- Upper half of a hollow ring that keeps nets and hands off a propeller from the side. The ring is built up from segments.
- Datum: the rotor axis, and the seam between upper and lower halves at z 0.
- The propeller's tips run at 610 mm radius, 25 mm below the seam.
- At the seam the lower half has its inner face at radius 635 mm and its outer face at 770 mm. The halves are cemented over strips behind the seam.
- Ribs carry the ring and leave openings of 116° for the segments.
- Air is drawn in over the ring's inner edge.
- It gets sun, light knocks and vibration, and it hangs far out on the craft, so weight counts.
- 24 a year, all alike.

With 24 alike a year, one forming plug pays and a mould for injection doesn't. I form the segment from ASA, which stands sunlight, with a 1.5 mm wall to keep the ring light.

It is an open trough, 60 mm high, that comes straight off the plug: each side leans in by 3 mm over its height. At the seam the sides meet the lower half at 635 and 770 mm radius, which leaves 25 mm to the blade tips. The edge is trimmed 0.075 mm short of the seam, for half of the glue line.

The inner top corner has a 45 mm radius, so the incoming air turns over a round lip. The outer one has 40 mm. Large radii also keep the sheet from thinning in the corners.

The segment spans the full 116° between ribs. That makes it 1.3 m long, with no joint in between.

The model, in build123d:

```python
"""Guard top."""

from math import copysign
from build123d import *

GUARD_IN, GUARD_OUT, GUARD_LOW, GUARD_TOP = 635, 770, -54, 60
GUARD_DRAFT, RING_BOND = 3, 0.15  # mm a side; the glue line between top and bottom
GUARD_CORNERS = {GUARD_LOW: (18, 22), GUARD_TOP: (45, 40)}  # inner and outer radius
STAY_ANGLE = 59
STAY_BAND = 1
SEGMENT = 2 * (STAY_ANGLE - STAY_BAND)
SKIN = 1.5


def outline(corners):
    """A flat face from corners (u, v) or (u, v, radius)."""
    with BuildSketch() as sketch:
        Polygon(*[c[:2] for c in corners], align=None)
        for u, v, radius in (c for c in corners if len(c) == 3):
            fillet(sketch.vertices().sort_by_distance((u, v, 0))[0], radius)
    face = sketch.face()
    return face if face.normal_at().Z > 0 else -face


def spin(corners, half_angle=180, mode=Mode.ADD):
    revolve(Rot(Z=-half_angle) * (Plane.XZ * outline(corners)), Axis.Z, 2 * half_angle, mode=mode)


def guard_half(z, depth=0):
    """The ring's section above or below the seam, at a depth under its outside."""
    (inner, outer), level = GUARD_CORNERS[z], z - copysign(depth, z)
    return [(GUARD_IN + depth, 0), (GUARD_IN + GUARD_DRAFT + depth, level, inner - depth), (GUARD_OUT - GUARD_DRAFT - depth, level, outer - depth), (GUARD_OUT - depth, 0)]


z = GUARD_TOP

with BuildPart() as segment:
    spin(guard_half(z) + guard_half(z, SKIN)[::-1], SEGMENT / 2)
    split(bisect_by=Plane((0, 0, copysign(RING_BOND / 2, z)), z_dir=(0, 0, z)))

result = segment.part
```
